- The coloured upper shell of a robotic mower's body. The styled outer surface and both seam lines are given.
- Datum: x from the centreline, y forward from the rear axle, z from the ground.
- Beneath: the body's deck, 2.7 mm under the styled surface, with a moulding scar at (0, 80). Round the buttons the deck is open from y -104 to 61, 152 mm wide at the rear and 119 at the front; under this opening the chassis's console reaches up to z 285.
- Fixing points on the deck, each the floor of a well 11 mm across, for 4.2 mm screws from below: (±94, -130, 275), (±124, 30, 276), (±112, 190, 270), (±176, 345, 220), (±112, 425, 207).
- A separate insert fills the middle of the crown.
- Two push buttons stand on the chassis and must be reached through the cover: 70 x 30 mm at y -61, top at z 301; 60 x 44 at y -20, top at 295. Cover and body float 10 mm any way round them.
- The mower may lie on its back: 150 N.
- Sun and rain all year. 20,000 a year.

This is the face of the product and it lives in the sun, so I mould it in ASA, coloured through, in a finely grained tool. The wall is 2.5 mm. That leaves 0.2 mm to the deck, which backs the cover when the mower lies on it.

No screw may show, so ten bosses stand on the fixing points and are screwed from below. Each is cored right up to the wall, 2.5 mm under the outer face, because a solid boss would leave a sink mark on the visible side. The core's end follows the face: cut square, it would leave only about 1.5 mm over the two front bosses, where the face slopes by almost 30 degrees. Coring alone isn't enough: at its root a boss's wall is about 2.8 mm thick, where 1.5 mm is the usual limit under a 2.5 mm face. So a groove 0.8 mm deep runs round each root. With a core that stopped 3.6 mm under the face and no groove, a ball of about 3.9 mm would fit into the joint; with the full core and the groove it is about 3.1 mm. That is still more than the wall, so ten faint sinks remain, and the face has a fine grain instead of a polish to hide them. The insert lies in the middle of the same face, so I ask its designer for the same grain.

The buttons stay still while the cover moves, so the opening needs room. Behind the rear button it leaves about 11 mm, against 10 mm of float. A bevel up to about 10 mm high leads the hand down to the buttons, and a short upright wall under it hides the gap.

A shallow pocket in the underside clears the scar on the deck. The seam to the body is 0.9 mm wide.

The part in build123d (millimetres):

```python
"""Top cover."""

import math
from collections import Counter, defaultdict
from functools import cache
from build123d import *

def stations(blends):
    """Places along a cage at which its rounds and flats begin, turn and end; blends: (before, after) for each line."""
    out = [0]
    for i, (before, after) in enumerate(blends):
        if i - before > out[-1] + 1e-6:
            out += [(out[-1] + i - before) / 2, i - before]
        if before and after:
            out += [i, i + after]
    return out


def along(line, u):
    i = min(int(u), len(line) - 2)
    return Vector(line[i]) * (i + 1 - u) + Vector(line[i + 1]) * (u - i)


def net(cage, across, down):
    lines = [[along(rib, v) for rib in cage] for v in down]
    return [[along(line, u) for line in lines] for u in across]


def tiles(points):
    """The patches of a net on the right side, and their mirror images."""
    right = [[row[j:j + 3] for row in points[i:i + 3]] for i in range(0, len(points) - 2, 2) for j in range(0, len(points[0]) - 2, 2)]
    return right + [[[Vector(-p.X, p.Y, p.Z) for p in row] for row in patch[::-1]] for patch in right]


def spot(p):
    return tuple(round(v + 1.234e-5, 3) + 0.0 for v in p)


def sunk(patches, depth):
    """The same patches, depth further in."""
    normals = defaultdict(Vector)
    for p in patches:
        for i in (0, 2):
            for j in (0, 2):
                normals[spot(p[i][j])] += (p[1][j] - p[i][j]).cross(p[i][1] - p[i][j]) * (1 if i == j else -1) + (p[2][2] - p[0][0]).cross(p[0][2] - p[2][0]) / 1000

    def shift(p, i, j):
        near = [normals[spot(p[a][b])].normalized() for a in ((0, 2) if i == 1 else (i,)) for b in ((0, 2) if j == 1 else (j,))]
        mean = sum(near, Vector()) / len(near)
        return mean * (depth / mean.dot(mean))

    return [[[p[i][j] - shift(p, i, j) for j in range(3)] for i in range(3)] for p in patches]


def sheet(patches, outer, inner):
    """The solid wall that lies between two depths under a styled surface."""
    borders = lambda p: (p[0], p[2], [row[0] for row in p], [row[2] for row in p])
    name = lambda border: frozenset(map(spot, border))
    uses = Counter(name(b) for p in patches for b in borders(p))
    front, back = sunk(patches, outer), sunk(patches, inner)
    rim = [[a, b] for p, f, k in zip(patches, front, back) for own, a, b in zip(borders(p), borders(f), borders(k)) if uses[name(own)] == 1 < len(name(own))]
    return Solid(Shell([Face.make_bezier_surface(p) for p in front + back + rim]))


def beneath(solids, patches, depth, keep=min):
    """What lies of each solid under (or, with keep=max, over) a styled surface."""
    surface = Shell([Face.make_bezier_surface(p) for p in sunk(patches, depth)])
    return [keep(s.split(surface, Keep.ALL).solids(), key=lambda part: part.center().Z) for s in solids]


def seam(half, gap):
    """A cutter through the skin along a closed seam, gap outside it; half: (x, y, z, length of the round, outward lean) from the rear to the front."""
    knots = half + [(-x, *rest) for x, *rest in half[::-1]]
    points, rings = [Vector(k[:3]) for k in knots], [[], [], [], []]
    for i, (p, knot) in enumerate(zip(points, knots)):
        a, b = (Vector(d.Y, -d.X).normalized() for d in (p - points[i - 1], points[(i + 1) % len(points)] - p))
        out, lean, reach = (a + b) / (1 + a.dot(b)), knot[4], 11 / math.hypot(1, knot[4])
        p += (out - Vector(0, 0, lean)) * (gap / math.hypot(1, lean))
        high, low = (p + (out * lean + Vector(0, 0, 1)) * way * reach for way in (1, -1))
        for ring, q in zip(rings, (Vector(low.X, low.Y, 150), low, high, Vector(high.X, high.Y, 340))):
            ring.append(q)
    legs = [(points[(i + 1) % len(points)] - p).length for i, p in enumerate(points)]
    share = lambda i, leg: min(knots[i % len(knots)][3] / legs[leg], 0.45)
    wires = []
    for ring in rings:
        ring, edges = ring + ring[:2], []
        for i in range(len(knots)):
            j = (i + 1) % len(knots)
            start, end, after = along(ring, i + share(i, i)), along(ring, i + 1 - share(j, i)), along(ring, i + 1 + share(j, j))
            edges += [Edge.make_line(start, end), Edge.make_bezier(end, ring[i + 1], after)]
        wires.append(Wire(edges))
    return Solid.make_loft(wires, ruled=True)


SIDES = (-1, 1)
CUT = Mode.SUBTRACT
SCREW = (4.2, 3.3, 4.6, 8.6)


def tan(degrees):
    return math.tan(math.radians(degrees))


def pairs(*places):
    return [(s * x, *rest) for x, *rest in places for s in SIDES]


def both(half):
    """A whole outline from its right half, which runs from the rear to the front."""
    return half + [(-x, *rest) for x, *rest in half[::-1]]


def outline(corners, z=0, inset=0, slope=0):
    """A wire through corners (x, y, radius), anticlockwise, drawn in by inset; it rises by slope along y."""
    points, turns = [Vector(c[:2]) for c in corners], []
    for i, (p, corner) in enumerate(zip(points, corners)):
        a, b = (p - points[i - 1]).normalized(), (points[(i + 1) % len(points)] - p).normalized()
        p += Vector(-a.Y - b.Y, a.X + b.X) * (inset / (1 + a.dot(b)))
        half = math.radians(a.get_angle(b)) / 2
        r = corner[2] and max(corner[2] - math.copysign(1, a.cross(b).Z) * inset, 0.3)
        turn = (p - a * r * math.tan(half), p + (b - a).normalized() * r * (1 / math.cos(half) - 1), p + b * r * math.tan(half))
        turns.append([Vector(q.X, q.Y, z + slope * q.Y) for q in turn])
    edges = []
    for i, turn in enumerate(turns):
        edges += [Edge.make_line(turns[i - 1][2], turn[0])] + ([Edge.make_three_point_arc(*turn)] if corners[i][2] else [])
    return Wire(edges)


def spun(profile):
    """A profile of (radius, z) turned about z."""
    return Solid.revolve(Face(Wire.make_polygon([(r, 0, z) for r, z in profile])), 360, Axis.Z)


def peg(d, z0, z1, draft=1):
    """Diameter d holds at z0 and narrows by the draft toward z1."""
    return spun([(0, z0), (d / 2, z0), (d / 2 - abs(z1 - z0) * tan(draft), z1), (0, z1)])


def pilot(z, way, depth=14, screw=SCREW):
    """The hole for a thread-forming screw that enters at z, with its lead-in."""
    r = screw[1] / 2
    return spun([(0, z - way), (r + 0.5, z - way), (r + 0.5, z), (r, z + way * 0.8), (r - depth * tan(0.55), z + way * depth), (0, z + way * depth)])


POLE = (0, 230, 304.7)  # where the ribs of the front meet
BODY_RIBS = [
    [(260, -125, 218), (259.8, -125, 224), (259, -124, 239), (231, -92, 297), (177, -111, 307), (165, -124, 296), (150, -142, 283), (137, -146, 284), (126, -148, 286), (116, -150, 287), (104, -152, 288), (80, -156, 291), (40, -161, 293), (0, -161, 293)],
    [(262, -96, 215), (261.8, -96, 221), (261, -96, 238), (236, -68, 298), (179, -90, 309), (165, -97, 301), (152, -102, 286), (140, -104, 288), (128, -106, 289), (117, -107, 290), (104, -108, 291), (78, -110, 298), (39, -112, 301), (0, -112, 301)],
    [(263, -82, 213), (262.8, -82, 220), (262, -80, 237), (238, -55, 298), (180, -76, 311), (164, -86, 309), (162, -84, 286), (141, -84, 288), (128, -85, 290), (117, -86, 291), (104, -87, 292), (77, -88, 300), (38, -89, 303), (0, -89, 303)],
    [(263, -28, 207), (262.8, -25, 216), (261.5, -19, 236), (244, -4, 298), (180, -20, 311), (164, -22, 305), (162, -24, 288), (141, -26, 290), (128, -26, 292), (116, -26, 293), (103, -26, 294), (73, -26, 304), (36, -26, 309), (0, -26, 309)],
    [(262.7, -11, 205), (262.5, -3, 214), (260.5, 7, 235), (245, 16, 297), (180, 0, 311), (166, -6, 302), (154, -8, 290), (141, -8, 291), (128, -8, 292), (116, -8, 293), (103, -8, 294), (71, -8, 305), (35, -8, 310), (0, -8, 310)],
    [(262.8, 11, 203), (262.7, 31, 212), (258, 61, 233), (246, 61, 293), (180, 39, 311), (166, 43, 301), (154, 46, 289), (142, 48, 290), (128, 48, 292), (115, 48, 293), (101, 48, 294), (67, 48, 308), (33, 48, 313), (0, 48, 313)],
    [(266.6, 44, 121), (271.1, 110, 138), (263, 129, 182), (254, 131, 230), (178, 98, 277), (170, 103, 277), (161, 108, 279), (151, 118, 285), (136, 118, 288), (116, 117, 290), (96, 116, 293), (63, 115, 308), (31, 115, 314), (0, 115, 314)],
    [(270, 71, 63), (276.6, 169, 84), (267.5, 180, 130), (263.5, 182, 175), (213, 174, 224), (205, 181, 223), (196, 187, 227), (167, 190, 274), (149, 187, 283), (119, 184, 286), (89, 180, 289), (59, 170, 304), (29, 165, 312), (0, 165, 312)],
    [(281.2, 204, 56), (279.8, 206, 66), (273, 217, 99), (270, 219, 135), (255, 238, 163), (249, 246, 168), (242, 256, 173), (216, 274, 234), (190, 266, 256), (136, 250, 276), (82, 235, 284), (56, 215, 300), (27, 198, 308), (0, 196, 309)],
    [(277.5, 278, 58), (277, 278, 67), (273.5, 282, 103), (271, 283, 142), (259, 295, 158), (250, 298, 166), (242, 302, 173), (224, 314, 218), (198, 306, 241), (137, 290, 267), (76, 275, 280), (53, 245, 296), (25, 220, 305), (0, 213, 307)],
    [(263, 375, 61), (262.8, 375, 68), (261.5, 375, 106), (259, 375, 146), (246, 374, 160), (240, 373, 167), (234, 372, 174), (216, 372, 207), (195, 362, 226), (131, 333, 257), (68, 305, 275), (48, 266, 293), (23, 235, 303), (0, 222, 305.8)],
    [(252, 425, 62), (251.8, 425, 69), (249, 420, 108), (246, 412, 148), (235, 408, 162), (230, 406, 168), (225, 404, 175), (208, 404, 201), (189, 392, 219), (124, 358, 252), (60, 323, 273), (42, 279, 291), (20, 245, 302), POLE],
    [(224, 474, 62), (223.8, 473.8, 69), (221, 467, 120), (214, 450, 170), (206, 443, 177), (202, 440, 180), (198, 437, 184), (190, 432, 196), (174, 416, 213), (111, 378, 247), (50, 337, 270), (35, 288, 290), (17, 252, 301), POLE],
    [(152, 504, 62), (152, 503.8, 69), (150, 500, 120), (146, 488, 170), (143, 478, 177), (141, 474, 180), (139, 470, 184), (135, 463, 194), (125, 444, 211), (80, 398, 244), (35, 348, 268), (25, 296, 289), (12, 258, 300), POLE],
    [(86, 512, 62), (86, 511.8, 69), (86, 510, 112), (85, 506, 152), (84, 494, 170), (83, 489, 176), (82, 484, 182), (80, 476, 193), (74, 456, 210), (48, 407, 243), (22, 354, 267), (16, 300, 288), (8, 261, 300), POLE],
    [(43, 514, 62), (43, 513.8, 69), (43, 512, 112), (43, 508, 152), (42, 497, 170), (42, 492, 176), (41, 487, 182), (40, 480, 193), (37, 460, 210), (24, 410, 243), (11, 356, 267), (8, 302, 288), (4, 263, 299.5), POLE],
]
BODY_LINE_BLENDS = [(0, 0), (0.15, 0.15), (0.2, 0.12), (0.14, 0.22), (0.2, 0.5), (0.5, 0.22), (0.25, 0.3), (0.3, 0.7), (0.3, 0.2), (0.8, 0.7), (0.3, 0.5), (0.5, 0.5), (0.5, 1), (0, 0)]
BODY_RIB_BLENDS = [(0, 0.5), (0.5, 0.5), (0.5, 0.15), (0.15, 0.5), (0.5, 0.5), (0.5, 0.3), (0.7, 0.75), (0.25, 0.25), (0.75, 0.4), (0.6, 0.5), (0.5, 0.6), (0.4, 0.4), (0.6, 0.5), (0.5, 0.5), (0.5, 0.5), (0.5, 1), (0, 0)]
SHOULDER = 3  # the line at which the sides and the tail turn into the roof
TAIL_Y, TAIL_BOW = -186, 0.0009  # the tail's lip in plan: y = TAIL_Y + TAIL_BOW x^2
TAIL_X = [204, 186, 166, 150, 137, 126, 113, 86, 43, 0]  # where the lines from the ridge inward cross the lip
TAIL_LEVELS = [(218, -0.7), (224, -0.5), (239, 0)]  # rim, hem and lip: height, and draft in y; the lip doesn't tuck in


def tail_y(x):
    return TAIL_Y + TAIL_BOW * max(abs(x), TAIL_X[-2]) ** 2


@cache
def skin():
    """The outer surface that body, cover, insert and bumper share: its roof, and the band of sides and tail."""
    ribs = [*BODY_RIBS, [(0, y, z) for _, y, z in BODY_RIBS[-1]]]
    tail = [ribs[0][:SHOULDER + 1]] + [[*((x, tail_y(x) + dy, z) for z, dy in TAIL_LEVELS), top] for x, top in zip(TAIL_X, ribs[0][SHOULDER + 1:])]
    lines = stations(BODY_LINE_BLENDS)
    low, high = [v for v in lines if v <= SHOULDER], [v for v in lines if v > SHOULDER]
    forward = [BODY_RIB_BLENDS[0][1], *(u for u in stations(BODY_RIB_BLENDS) if u > BODY_RIB_BLENDS[0][1])]
    roof = net(ribs, forward, high)
    band = net(tail, [v - SHOULDER for v in high[::-1]], low) + net(ribs, [0, *forward], low)
    eaves = roof[0][::-1] + [roof[0][0]] + [rib[0] for rib in roof]
    return tiles(roof), tiles([[*rib, eave] for rib, eave in zip(band, eaves)])


COVER_WALL = 2.5
SEAM_GAP = 0.45
COVER_SEAM = [(46, -174, 259, 30, 1.3), (106, -165, 259, 10, 1), (122, -147, 284, 6, 0.4), (133, -104, 288, 6, 0.15), (151, -87, 287, 6, 0.1), (151, -10, 290, 30, 0.1), (150, 110, 285, 30, 0.15),
              (158, 182, 278, 22, 0.3), (216, 288, 228, 26, 0.6), (217, 350, 212, 26, 0.6), (204, 408, 202, 20, 0.6), (180, 437, 199, 20, 0.6), (132, 459, 198, 20, 0.6), (76, 472, 197, 10, 0.3), (56, 369, 260, 10, 0.15)]
INSERT_SEAM = [(35, 114, 312, 5, 0.12), (52, 103, 309, 5, 0.12), (75, 146, 299, 6, 0.12), (60, 240, 294, 30, 0.12), (38, 286, 289, 14, 0.12)]
RECESS = [(58, -88, 7), (44, 28, 7)]  # the button recess under its bevel
RECESS_MOUTH = [(72, -101, 8), (56, 57, 8)]
RECESS_Z, RECESS_SLOPE, RECESS_BEVEL, RECESS_FLOOR = 300.5, 0.07, 13, 291
COVER_SCREWS = pairs((94, -130, 275), (124, 30, 276), (112, 190, 270), (176, 345, 220), (112, 425, 207))
BODY_GATE, GATE_POCKET = (0, 80, 310.7), (8, 0.8)  # the sprue's scar on the deck; across and high, the pocket over it in the cover's underside
SINK_GROOVE = (12, 0.8)  # across and deep: the groove round each boss's root, against sink marks


def roof_and_tail():
    roof, band = skin()
    return roof + [p for p in band if p[1][1].Y < -100 and p[0][0].Z > 240]


def under_cover():
    """The patches that cover and deck are cut from."""
    return [p for p in roof_and_tail() if p[2][2].Z > 174]


def recess_rings(out, down):
    mouth, throat = both(RECESS_MOUTH), both(RECESS)
    return [outline(throat, RECESS_FLOOR - (not out), 1 - out), outline(throat, RECESS_Z - down, -out, RECESS_SLOPE), outline(mouth, RECESS_Z + RECESS_BEVEL - down, -out, RECESS_SLOPE)]


def CoverBosses(screws, patches):
    """Screw bosses that stand on the floors of their wells, each in a groove and cored up to the wall, whose slope the core's end follows."""
    add(beneath([Pos(x, y) * peg(SINK_GROOVE[0], z, 325) for x, y, z in screws], patches, COVER_WALL - SINK_GROOVE[1]), mode=CUT)
    add(beneath([Pos(x, y) * peg(2 * SCREW[0], z, 325, -0.6) for x, y, z in screws], patches, COVER_WALL / 2))
    add(beneath([Pos(x, y) * pilot(z, 1, 25) for x, y, z in screws], patches, COVER_WALL), mode=CUT)


@cache
def make_top_cover():
    with BuildPart() as cover:
        add(sheet(under_cover(), 0, COVER_WALL))
        add(seam(COVER_SEAM, -SEAM_GAP), mode=Mode.INTERSECT)
        add(seam(INSERT_SEAM, 0.2), mode=CUT)
        add(beneath([Solid.make_loft(recess_rings(2.5, 1), ruled=True)], roof_and_tail(), COVER_WALL / 2))
        CoverBosses(COVER_SCREWS, roof_and_tail())
        add([Solid.make_loft(recess_rings(0, 0), ruled=True), Pos(BODY_GATE) * peg(GATE_POCKET[0], GATE_POCKET[1], -1, -75)], mode=CUT)
    return cover.part


result = make_top_cover()
```
